Three motors hang under a round base plate and swing three arms over wet crop. They need a cover against spray from below. Measure from the centre of the plate's underside.

- Three posts end 100 mm down with M5 threads, on a 150 mm radius at 112°, 232° and 352°.
- The motors lie level, their axes 44 mm down. Their tops are 16 mm down, and their far corners reach a radius of 214 mm at axis height.
- The arms are 25 mm tubes, at 30°, 150° and 270°. Each pivots at a radius of 110 mm, 44 mm down, and swings from 2° above level to straight down.
- Hoses under an arm reach 22 mm from its axis.
- The cover comes off for service from below.
- It sees sun, dust and herbicide mist.
- 60 a year.

A shallow tub, open at the top, is easy to vacuum form, and one male tool serves 60 a year. ASA stands the weather. The wall comes out at about 2.1 mm.

The rim is 446 mm across, which leaves about 5 mm beside the motors' far corners. The tub is 88 mm deep, so with its floor on the posts the rim ends 14 mm below the plate, just above the motors' tops. Sides with 4° of draft and a 36 mm bottom radius release from the tool and keep the sheet from thinning at the corner.

Each arm needs a slot that runs from the floor out through the side. At 36 mm wide it leaves 5.5 mm beside the tube. It starts at a radius of 85 mm, because an arm hanging straight down has its hoses at 88 mm. Slots are routed and the three screw holes drilled after forming.

CAD program (OpenSCAD, mm):

```openscad
// Delta cover.

$fn = 96;
eps = 0.01;

CLEAR_5 = 5.5;  // clearance hole for an M5 screw

AZIMUTHS = [30, 150, 270];
STANDOFF_R = 150;
STANDOFF_ANGLE = 82;
TUB_D = 446;
TUB_H = 88;
TUB_R = 36;
TUB_WALL = 2.1;
TUB_DRAFT = 4;
TUB_SLOT = 36;
TUB_SLOT_FROM = 85;
SLOT_LENGTH = 200;  // runs out past the rim
ARC_STEPS = 32;

// The delta's cover as a solid, its outer floor at z = 0.
module tub_body(inset = 0, past = 0) {
    rim = TUB_D / 2 - inset / cos(TUB_DRAFT);
    r = TUB_R - inset;
    arc_x = rim - (TUB_H - TUB_R) * tan(TUB_DRAFT) - r / cos(TUB_DRAFT);

    rotate_extrude($fn = 360)
        polygon(concat(
            [[0, inset]],
            [for (i = [0:ARC_STEPS])
                let (a = -90 + i * (90 - TUB_DRAFT) / ARC_STEPS)
                [arc_x + r * cos(a), TUB_R + r * sin(a)]],
            [[rim + past * tan(TUB_DRAFT), TUB_H + past], [0, TUB_H + past]]
        ));
}

// An arm's opening, through the floor and the wall.
module arm_slot() {
    translate([0, 0, -eps])
        linear_extrude(TUB_H + 2 * eps)
            hull()
                for (x = [TUB_SLOT / 2, SLOT_LENGTH - TUB_SLOT / 2])
                    translate([TUB_SLOT_FROM + x, 0])
                        circle(d = TUB_SLOT);
}

difference() {
    tub_body();
    tub_body(TUB_WALL, 5);

    for (a = AZIMUTHS) {
        rotate(a)
            arm_slot();

        // standoff screws, one beside each arm
        rotate(a + STANDOFF_ANGLE)
            translate([STANDOFF_R, 0, -eps])
                cylinder(d = CLEAR_5, h = TUB_WALL + 2 * eps);
    }
}
```
